- Covers the underside of two fast launch wheels on a ball launcher, against fingers and stray balls.
- Datum: the bore's centre line; y negative toward the muzzle, measured from the tilt axis.
- Wheels: 60 mm across, centres at x = ±36.5, y = -78, undersides at z = -9, with screw heads 1.7 mm lower, 8,000 rpm.
- Seat: the flat underside of a ball guide at z = -12.
- Fixing: four long M3 bolts at (±14, -42) and (±13, -106).
- A speed tube 38 mm wide starts at y = -111 and hangs down to z = -18.
- The tube's lead, 2 mm thick, runs under the guard and comes up through it at about (-37, -109).
- Balls are 16.8 mm and arrive at up to 25 m/s.
- The head tilts, so keep it light. Four needed a year.

A ball at 25 m/s carries 0.5 x 0.0032 x 25² = 1 J. Polycarbonate takes that without splintering, so the guard is a flat 3 mm sheet of it, routed.

It bolts straight to the ball guide, which puts it 3 mm under the wheels and 1.3 mm under their screw heads. The outline follows the two wheels and cuts off the empty corners, but stays at least 0.4 mm outside the rims, as much as an M3 bolt's play in two 3.4 mm holes. Drawn 2.5 mm tighter at the rear corners and 1 mm at the sides, it would leave the rims bare to a finger from below, by about 2 mm and 0.5 mm. At the front a notch 44 mm wide clears the speed tube by 3 mm on each side, because the tube hangs lower than the guard.

Under each wheel the sheet is solid, and the guard weighs about 33 g. A lattice of triangles with 3 mm webs would save about 10 g, but its largest opening passes a circle of about 11 mm, so a ball would stay out and a fingertip would not: the wheels turn 6 mm above the guard's outer face, and ISO 13857 asks for at least 80 mm behind an opening of that size. The only opening under a wheel is a slot for the speed tube's lead, 4 mm wide at x = -36.2, from the front edge back to y = -105. The lead leans toward the tube as it comes up, and the slot allows for that. It must not be wider: up to 4 mm the standard asks for 2 mm behind a slot, above that for 10 mm. The guard works only from below; round its edge a finger still reaches the rims, so hands stay off the head until the wheels stand still. The strip between the wheels holds all four bolts.

CAD program (CadQuery, mm):

```python
"""Wheel guard. x and y are the brief's; z = 0 is the guard's underside, 15 mm below the bore's centre line."""

import cadquery as cq

CLEAR = {2.5: 2.9, 3: 3.4, 4: 4.5, 5: 5.5, 6: 6.6, 8: 9}
PLATE = 3
WINDOW_R = 2
GUIDE_BOLTS = [(s * x, y) for x, y in ((14, -42), (13, -106)) for s in (-1, 1)]
LEAD_SLOT_X, LEAD_SLOT_END, LEAD_SLOT_W = -36.2, -105, 4  # for the speed tube's lead; any wider, and a fingertip reaches the wheel

half = [(20, -36), (47.5, -46), (67, -65.5), (67, -90), (34, -126), (22, -126), (22, -110.5)]  # at least 0.4 mm outside the rims
guard = (
    cq.Workplane("XY")
    .polyline(half + [(-x, y) for x, y in reversed(half)])
    .close()
    .extrude(PLATE)
    .edges("|Z")
    .fillet(WINDOW_R)
    .faces(">Z")
    .workplane(origin=(0, 0, 0))
    .pushPoints(GUIDE_BOLTS)
    .hole(CLEAR[3])
    .pushPoints([(LEAD_SLOT_X, LEAD_SLOT_END - 15)])
    .slot2D(30, LEAD_SLOT_W, 90)  # runs out through the front edge
    .cutThruAll()
)

result = guard
```
